- Screws into a spring tube to set the preload by hand, turned by a knob on top.
- Datum: Z up the tube. Tube end at z 88.5, 30 mm outside; M28 × 2 thread 15 mm deep, 26 mm bore below.
- Travel: 8 mm down from the place given here, with a firm stop at each end.
- An M3 screw at z 70, on the -X side, pokes through the tube's wall to 11.1 mm from the centre line; usable as a stop.
- Spring: 18 mm outside, under an 18 mm washer whose top is at z 96.5. Push up to 362 N.
- Knob: roof at z 99, six keys 1.6 mm wide and 2 mm deep from radius 11.8 outward, a central boss 6 mm across and 8 mm long. A 2.9 mm tapping screw holds it from below.
- Hand torque 2 N m.
- Greased, some moisture. 6,000 a year.

Thread, spring seat, stops and knob drive fit in one glass-filled polyamide moulding. The thread is formed between two mould halves, so nothing has to be unscrewed from the tool.

Only 6 mm of thread is moulded, three turns, and it stays fully engaged through the 8 mm of travel. Its crest is 0.2 mm under 28 mm, because polyamide swells with moisture.

At the low end of preload a dog on the bottom collar meets the M3 screw side-on. It overlaps the screw by 1.4 mm. A turn earlier it lies 2 mm lower and passes under with 0.6 mm to spare at its front edge and 0.4 mm at its back, since it climbs on the way. This holds only with timed threads: the sleeve's start is fixed by the mould, and the tube's must be cut at a set angle to its screw hole, within 30°, which is 0.17 mm of height. At the other end the 30 mm head lands on the tube.

The bore starts at 18.4 mm and widens downward for draft, which leaves a wall of about 1.1 to 1.4 mm at the neck. Six notches in the head share the 2 N m at about 25 N each. A cup in the middle takes the knob's boss, and the screw's head bears on its floor from below.

The model, in build123d:

```python
"""Adjusting sleeve."""

from math import radians, tan
from build123d import *

DRAFT, FIT_DRAFT = 1, 0.6
LEAD_IN = 0.3
M3 = 3
TAPPING_CLEAR = 3.2
TUBE_D = 30
TUBE_HIGH = 88.5
THREAD_D = 28
THREAD_PITCH = 2
THREAD_UNDER = 0.2
LEVEL_STEP, LEVELS = 4, 3
KNOB_TRAVEL = LEVEL_STEP * (LEVELS - 1)
RETAINER_AT = 70
SPRING_BORE = 18.4
KNOB_HIGH = 101
KNOB_WALL = 2
SCALLOPS = 6
KNOB_SKIRT_D = 33
KNOB_KEY_R = 11.8
KNOB_KEY_W = 1.6
KNOB_KEY_PLAY = 0.1
KNOB_BOSS_D = 6
KNOB_BOSS_L = 8
SLEEVE_CUP_D, SLEEVE_CUP_FLOOR = 9.6, 2
SLEEVE_HIGH, SLEEVE_ROOF = KNOB_HIGH - KNOB_WALL, TUBE_HIGH + KNOB_TRAVEL
SLEEVE_ENGAGED, SLEEVE_NECK_D, SLEEVE_COLLAR_D, SLEEVE_COLLAR_L, SLEEVE_DRAFT = 6, 21.2, 25.7, 2, 5
DOG_CATCH, DOG_FROM, DOG_TO, DOG_ROOM = 1.4, 0.5, 6.5, 0.4  # the dog passes under the retaining screw a turn before it meets it
SLEEVE_LOW = RETAINER_AT - M3 / 2 - DOG_ROOM - SLEEVE_COLLAR_L


def turned(profile):
    """A piece of revolution about Z through (diameter, z)."""
    with BuildPart(mode=Mode.PRIVATE) as piece:
        with BuildSketch(Plane.XZ):
            Polygon(*[(d / 2, z) for d, z in profile], align=None)
        revolve(axis=Axis.Z)
    return piece.part


def drafted(height, draft=DRAFT):
    return height * tan(radians(draft))


SLEEVE_THREAD_LOW = TUBE_HIGH - SLEEVE_ENGAGED
KNOB_BOSS_LOW = SLEEVE_HIGH - KNOB_BOSS_L
KNOB_SCREW_Z = KNOB_BOSS_LOW - SLEEVE_CUP_FLOOR


def sleeve_bore():
    """The room for the spring, round the cup, and the screw's hole in the cup's floor."""
    mouth = SPRING_BORE + 2 * drafted(SLEEVE_ROOF - SLEEVE_LOW, FIT_DRAFT)
    return turned([(0, SLEEVE_LOW), (mouth, SLEEVE_LOW), (SPRING_BORE, SLEEVE_ROOF), (SLEEVE_CUP_D + 2 * drafted(SLEEVE_ROOF - KNOB_SCREW_Z), SLEEVE_ROOF),
                   (SLEEVE_CUP_D, KNOB_SCREW_Z), (TAPPING_CLEAR, KNOB_SCREW_Z), (TAPPING_CLEAR, KNOB_BOSS_LOW), (0, KNOB_BOSS_LOW)])


def knob_boss(play=0):
    tip, root = KNOB_BOSS_D + 2 * play, KNOB_BOSS_D + 2 * (play + drafted(KNOB_BOSS_L))
    return turned([(0, KNOB_BOSS_LOW), (tip, KNOB_BOSS_LOW), (root, SLEEVE_HIGH), (0, SLEEVE_HIGH)])


def knob_keys(play=0):
    with BuildSketch(mode=Mode.PRIVATE) as sketch:
        with PolarLocations(KNOB_KEY_R - play, SCALLOPS):
            Rectangle(KNOB_SKIRT_D / 2 - KNOB_KEY_R, KNOB_KEY_W + 2 * play, align=(Align.MIN, Align.CENTER))
    return sketch.sketch


def sleeve_seats():
    """The cup for the knob's boss and the notches for its keys, in the sleeve's head."""
    with BuildPart(mode=Mode.PRIVATE) as seats:
        add(knob_boss(KNOB_KEY_PLAY))
        with BuildSketch(Plane.XY.offset(SLEEVE_HIGH)):
            add(knob_keys(KNOB_KEY_PLAY))
        extrude(amount=SLEEVE_ROOF - LEAD_IN - SLEEVE_HIGH)
    return seats.part


crest, collar = THREAD_D - THREAD_UNDER, SLEEVE_LOW + SLEEVE_COLLAR_L
rise = lambda d, to=SLEEVE_NECK_D: drafted((d - to) / 2, SLEEVE_DRAFT)
with BuildPart() as sleeve:
    add(turned([(0, SLEEVE_LOW), (SLEEVE_COLLAR_D - 2 * LEAD_IN, SLEEVE_LOW), (SLEEVE_COLLAR_D, SLEEVE_LOW + LEAD_IN),
                (SLEEVE_COLLAR_D, collar - rise(SLEEVE_COLLAR_D)), (SLEEVE_NECK_D, collar), (SLEEVE_NECK_D, SLEEVE_THREAD_LOW - rise(SLEEVE_COLLAR_D)),
                (SLEEVE_COLLAR_D, SLEEVE_THREAD_LOW), (crest, SLEEVE_THREAD_LOW + THREAD_PITCH / 2), (crest, TUBE_HIGH),
                (SLEEVE_NECK_D, TUBE_HIGH + rise(crest)), (SLEEVE_NECK_D, SLEEVE_ROOF - rise(THREAD_D)),
                (TUBE_D, SLEEVE_ROOF + rise(TUBE_D, THREAD_D)), (TUBE_D, SLEEVE_HIGH), (0, SLEEVE_HIGH)]))
    with BuildSketch(Plane.XY.offset(collar - SLEEVE_COLLAR_L / 2)):
        with Locations((0, DOG_FROM)):
            Rectangle(TUBE_D, DOG_TO - DOG_FROM, align=(Align.MAX, Align.MIN))
        Circle(SLEEVE_COLLAR_D / 2, mode=Mode.INTERSECT)
    extrude(amount=SLEEVE_COLLAR_L / 2 + DOG_ROOM + DOG_CATCH)
    with BuildPart(mode=Mode.SUBTRACT):  # the dog's face fits the screw
        with BuildSketch(Plane.YZ):
            with Locations((0, RETAINER_AT)):
                Circle(M3 / 2)
        extrude(amount=-TUBE_D)
        Cylinder(SLEEVE_NECK_D / 2, 2 * SLEEVE_HIGH, mode=Mode.SUBTRACT)
    add(sleeve_bore(), mode=Mode.SUBTRACT)
    add(sleeve_seats(), mode=Mode.SUBTRACT)

result = sleeve.part
```
